A cymbal rests on felts above this support, and the player turns it up or down to set how loosely the cymbal sits. It runs on a steel post with an M10 x 1 thread 21 mm long; below the thread the post is plain and 10 mm thick. Measured from the thread's lower end, the supporting face must travel from 21 to 29 mm. A plastic sleeve with a 36 mm base stands on the face, under felts 38 mm across, and the load is 60 N. An M5 key screw must lock the setting by pressing on the plain post, at any height, through a thin steel nut 8 mm across flats and 2.7 mm thick. Yearly quantity: 6,000.

The lock has to miss the thread, and that sets the length. The seat is 36 mm tall, with its screw 5 mm above the bottom, so the screw always meets plain post. The lower 15.5 mm of bore is plain and the rest is threaded. At the top of the travel 12.5 mm of thread still engages.

A 41 mm flange, 3 mm thick, carries sleeve and felts. The barrel is 18 mm across.

The nut drops into a slot from below, deep in a side lug. The screw's reaction pulls it outward against 6.8 mm of plastic, and the lug's foot widens toward the barrel to leave about 2.5 mm beside the nut. The lug is cored from above to avoid a thick lump.

Glass-filled nylon is stiff enough for the nut and runs quietly on steel. The seat is moulded lying down with slides, and its thread is tapped.

The part in OpenSCAD (millimetres):

```openscad
/*
Seat. The origin is on the post's axis at the seat's bottom, z up.

The lower end of the post's thread lies at z = 7 with the seat at its highest, and at z = 15 at its lowest.
*/

$fn = 96;

DRAFT = 1;
ROD_D = 10;
SEAT_H = 36;
SEAT_D = 18;
FLANGE_D = 41;
FLANGE_T = 3;
SEAT_PLAIN = 15.5;
LUG_X = -16;
LUG_W = 9;
LUG_FOOT_W = 11.5;
LUG_BULGE_Z = 17;
LUG_BULGE_D = 13;
SEAT_SCREW_Z = 5;
SEAT_NUT_X = -9.2;
LUG_ROOT_W = 16;
THIN_NUT_H = 2.7;

under = SEAT_H - FLANGE_T;
eps = 0.01;


// Rounds all corners of a profile, inner and outer.
module rounded(r) {
    offset(r = r) offset(delta = -r)
        offset(r = -r) offset(delta = r)
            children();
}

// A tapered core along -z, d across at its tip.
module core_pin(d, length, draft = DRAFT) {
    translate([0, 0, -length])
        cylinder(h = length + eps, r1 = d / 2, r2 = d / 2 + (length + eps) * tan(draft));
}

module body() {
    r = SEAT_D / 2;
    rim = FLANGE_D / 2;

    rotate_extrude()
        intersection() {
            rounded(1.2)
                polygon([
                    [r - 0.3, 0], [r, under - 1], [rim, under], [rim, SEAT_H],
                    [-rim, SEAT_H], [-rim, under], [-r, under - 1], [-r + 0.3, 0]
                ]);
            translate([0, -1])
                square([rim + 1, SEAT_H + 2]);
        }
}

module lug() {
    translate([LUG_X, 0, 0])
        rotate([90, 0, 90])
            linear_extrude(-LUG_X)
                rounded(1.2) {
                    polygon([
                        [LUG_FOOT_W / 2, 0],
                        [LUG_FOOT_W / 2, 2 * SEAT_SCREW_Z - 1],
                        [LUG_W / 2, 2 * SEAT_SCREW_Z + 1],
                        [LUG_W / 2, under + 1],
                        [-LUG_W / 2, under + 1],
                        [-LUG_W / 2, 2 * SEAT_SCREW_Z + 1],
                        [-LUG_FOOT_W / 2, 2 * SEAT_SCREW_Z - 1],
                        [-LUG_FOOT_W / 2, 0]
                    ]);
                    translate([0, LUG_BULGE_Z + 1])
                        circle(d = LUG_BULGE_D);
                }
}

// its foot widens toward the boss
module foot() {
    r = 1.2;
    h = 2 * SEAT_SCREW_Z + 1.5;
    flare = atan((LUG_ROOT_W - LUG_FOOT_W) / 2 / -LUG_X);

    intersection() {
        hull()
            for (side = [-1, 1], z = [r, h - r])
                translate([LUG_X, side * (LUG_FOOT_W / 2 - r / cos(flare)), z])
                    rotate([0, 90, side * flare])
                        cylinder(h = -3 * LUG_X, r = r, center = true);
        translate([LUG_X, -LUG_ROOT_W, -1])
            cube([-LUG_X, 2 * LUG_ROOT_W, h + 2]);
    }
}

// slot for the M5 nut
module nut_slot() {
    translate([SEAT_NUT_X, 0, 0])
        rotate([90, 0, 90])
            linear_extrude(THIN_NUT_H + 0.2)
                polygon([
                    [4.15, -eps],
                    [4.05, SEAT_SCREW_Z + 2.4],
                    [0, SEAT_SCREW_Z + 4.75],
                    [-4.05, SEAT_SCREW_Z + 2.4],
                    [-4.15, -eps]
                ]);
}

// the lug is cored from above
module lug_core() {
    r = 1.5;
    depth = SEAT_H - 2 * SEAT_SCREW_Z - 2;

    translate([LUG_X + 5.5, 0, SEAT_H])
        hull()
            for (x = [-1, 1], y = [-1, 1])
                translate([x * (6.5 / 2 - r), y * (5 / 2 - r), 0])
                    core_pin(2 * (r - depth * tan(DRAFT)), depth);
}

module moulded_seat() {
    difference() {
        union() {
            body();
            lug();
            foot();
        }
        rotate([180, 0, 0])
            core_pin(ROD_D + 0.3, SEAT_PLAIN, DRAFT / 2);
        translate([LUG_X, 0, SEAT_SCREW_Z])
            rotate([0, -90, 0])
                core_pin(5.3, -LUG_X, DRAFT / 2);
        nut_slot();
        lug_core();
    }
}

module rod_hole() {
    translate([0, 0, -eps])
        cylinder(h = SEAT_H + 2 * eps, d = ROD_D);
}

difference() {
    moulded_seat();
    rod_hole();
}
```
